This part closes the underside of a tester's head, joins it to the upright and carries a water pump and a circuit board. From the centre, x rearward: the front housing's inner faces are at x -79 and y ±115. Behind x -15 the side walls' inner faces are at y ±194; ahead of that, the space beyond y ±116 belongs to glass columns, and a 1 mm wall behind them takes up x -15 to -14. The rear cover seats at x 131, on wall flanges ending at y ±177.

M4 screws join the upright at x 8 and 112, y ±183, and a hanging lamp box at (-56, ±104), (-24, ±104) and (-68, 0). Pump supports stand at x 57 and 113, y ±22; board supports at x 51 and 113, y 69 and 161. A 26 mm drain sump passes at (85, 35), a 6 mm hose at (22, 0), looms at (22, -80) and (22, 110). Earth studs: M4 at (10, -130); one from below at (-40, -92). Yearly need: 200.

The two column spaces leave a T: a tongue 230 mm wide between the front housing's walls, and a full-width plate of 388 mm behind. I cut it from 1 mm DC01 steel and fold only the rear edge, up by 12 mm, which stiffens the plate where the rear cover seats. That flange stops at y ±176.5, just inside the wall flanges.

All holes are cut with the outline, so pump, board, lamp box and upright share one datum. The nine M4 screws get 4.5 mm holes. The eight supports get 4.2 mm holes, so that standoffs can be clinched in and need no nuts below.

The looms get 20 mm holes and the hose 11 mm, for grommets over the cut edges. The sump has 28 mm. The earth stud from below gets a 10 mm hole, while the floor's own stud is pressed into 4 mm. The floor is seam welded into the head and powder coated with it.

CAD program (build123d, mm):

```python
"""Head floor."""

from build123d import *

STUD_D = 4
SHEET = 1.0
X_FRONT = -80
X_BACKING = -15
X_REAR = 131
HALF_W, HALF_MID = 195, 116
HALF_IN = HALF_W - SHEET
LIP = 12
FLANGE = 18
PLATE_LAP = 10
M4_CLEAR = 4.5
CLINCH = {3: (4.2, 6.3, 1.5), 4: (5.4, 7.9, 2), 5: (6.4, 8.7, 2), 6: (8.7, 11, 4)}  # hole, body, height
CLINCH_HOLE = {d: sizes[0] for d, sizes in CLINCH.items()}
BOLT_X, BOLT_Y = (8, 112), 183  # upright to base, head to upright
GROMMET_HOLE, HOSE_GROMMET_HOLE = 20, 11
WASTE_WAY, MAINS_WAY, LOW_VOLT_WAY = (22, 0), (22, -80), (22, 110)  # x, y of the ways through the head's floor
BOX_SCREW_X = (-56, -24)
BOX_SCREW_Y = 104
BOX_FRONT_SCREW_X = -68
BOX_SCREWS = [*((x, s * BOX_SCREW_Y) for x in BOX_SCREW_X for s in (-1, 1)), (BOX_FRONT_SCREW_X, 0)]
WATER_PUMP = (85, 0)
WATER_FEET = [(x, y) for x in (-28, 28) for y in (-22, 22)]
TRAY_DRAIN = (0, 35)
SUMP_WAY_D = 28
HEAD_STUD = (10, -130)
BOX_STUD = (sum(BOX_SCREW_X) / 2, -92)
STUD_WAY_D = 10
BOARD = (82, 115)
BOARD_HOLES = (62, 92)


def at_y(y):
    """Sketch plane with coordinates x, z; it faces -y."""
    return Plane.XZ.offset(-y)


def at_z(z):
    """Sketch plane with coordinates x, y; it faces +z."""
    return Plane.XY.offset(z)


def folded(plane, points, t, least_radius=0.8):
    """Section of bent sheet. The points follow one face; the metal lies to their left."""
    path = [Vector(*p) for p in points]
    ways = [(b - a).normalized() for a, b in zip(path, path[1:])]
    lefts = [Vector(-w.Y, w.X) for w in ways]
    mitres = [lefts[0], *((a + b) / (1 + a.dot(b)) for a, b in zip(lefts, lefts[1:])), lefts[-1]]
    other = [p + m * t for p, m in zip(path, mitres)]
    radius = max(t, least_radius)
    with BuildSketch(plane) as sketch:
        Polygon(*[(p.X, p.Y) for p in path + other[::-1]], align=None)
        for k in range(1, len(path) - 1):
            outer, inner = (path[k], other[k]) if ways[k - 1].cross(ways[k]).Z > 0 else (other[k], path[k])
            for corner, r in ((inner, radius), (outer, radius + t)):
                fillet(sketch.vertices().sort_by_distance(corner)[0], r)
    return sketch.sketch


def circles(plane, centres, d):
    with BuildSketch(plane) as sketch:
        with Locations(*centres):
            Circle(d / 2)
    return sketch.sketch


def windows(plane, centres, w, h, r=0):
    with BuildSketch(plane) as sketch:
        with Locations(*centres):
            RectangleRounded(w, h, r) if r else Rectangle(w, h)
    return sketch.sketch


def span(plane, u, v, r=0):
    """A rectangle between two values of each coordinate."""
    return windows(plane, [(sum(u) / 2, sum(v) / 2)], abs(u[1] - u[0]), abs(v[1] - v[0]), r)


CUT = Mode.SUBTRACT
BOLTS = [(x, s * BOLT_Y) for s in (-1, 1) for x in BOLT_X]
BOARD_SCREWS = [(sx * BOARD_HOLES[0] / 2, sy * BOARD_HOLES[1] / 2) for sx in (-1, 1) for sy in (-1, 1)]


def shifted(points, by):
    return [(u + by[0], v + by[1]) for u, v in points]


def head_plate(step):
    """T-shaped floor or roof with its rear flange; z = 0 is its outer face."""
    t, y = SHEET, HALF_MID - SHEET
    with BuildPart() as plate:
        extrude(span(at_z(0), (X_FRONT + t, step + PLATE_LAP), (-y, y), t), t)
        extrude(span(at_z(0), (step + t, X_REAR - 2 * t), (-HALF_IN, HALF_IN)), t)
        extrude(folded(at_y(0), [(X_REAR - PLATE_LAP, 0), (X_REAR, 0), (X_REAR, LIP)], t), HALF_W - FLANGE - t / 2, both=True)
    return plate.part


with BuildPart() as floor:
    add(head_plate(X_BACKING))
    extrude(circles(at_z(0), BOLTS + BOX_SCREWS, M4_CLEAR), SHEET, mode=CUT)
    extrude(circles(at_z(0), [MAINS_WAY, LOW_VOLT_WAY], GROMMET_HOLE), SHEET, mode=CUT)
    extrude(circles(at_z(0), [WASTE_WAY], HOSE_GROMMET_HOLE), SHEET, mode=CUT)
    extrude(circles(at_z(0), shifted(WATER_FEET, WATER_PUMP), CLINCH_HOLE[3]), SHEET, mode=CUT)
    extrude(circles(at_z(0), shifted([TRAY_DRAIN], WATER_PUMP), SUMP_WAY_D), SHEET, mode=CUT)
    extrude(circles(at_z(0), shifted(BOARD_SCREWS, BOARD), CLINCH_HOLE[3]), SHEET, mode=CUT)
    extrude(circles(at_z(0), [HEAD_STUD], STUD_D), SHEET, mode=CUT)
    extrude(circles(at_z(0), [BOX_STUD], STUD_WAY_D), SHEET, mode=CUT)

result = floor.part
```
